- The moving part of a small air valve on a solvent bottle: opens when the bottle draws air, and shuts by itself.
- Datum: the plane of the seat, a flat ring from Ø5.1 to Ø6.1 facing down. The part lies under it.
- A fixed pip, Ø0.7, stands on the axis with its tip 0.2 mm below the datum.
- The surrounding bore is Ø7.2.
- Air comes from above, through the ring. It should open well below 5 kPa and pass 400 mL/min.
- Pressure from below must close it tighter.
- Lives in vapour of water, alcohols and acetonitrile at 5 to 40 °C, for years, mostly shut.
- 20,000 a year.

A plain round of rubber can be valve, spring and seal at once. The pip leaves 0.2 mm under the seat, so a 0.5 mm sheet is bowed 0.3 mm at its centre, and its rim presses all round the ring.

Opening near 3 kPa means a force of only 0.003 x 24.6 mm² = 0.07 N, so thickness matters. A 0.8 mm sheet would be four times as stiff and bowed twice as far, for about eight times the closing force. The opening pressure remains to be tested.

At Ø6.8 the disc overlaps the ring by 0.35 mm a side and clears the bore by 0.2 mm, so it stays over the seat wherever it settles.

EPDM suits alcohols and acetonitrile, and lets less vapour through than silicone. Having no features, the disc is cut from strip of stock thickness with a steel-rule die.

CAD program (build123d, mm):

```python
"""Valve disc, drawn flat with its underside at z = 0; the seat's plane is at z = 0.5."""

from build123d import *

UP, DOWN = ((Align.CENTER, Align.CENTER, end) for end in (Align.MIN, Align.MAX))
DISC_D = 6.8
DISC_T = 0.5
d = DISC_D
thickness = DISC_T

with BuildPart() as disc:
    Cylinder(d / 2, thickness, align=UP)

result = disc.part
```
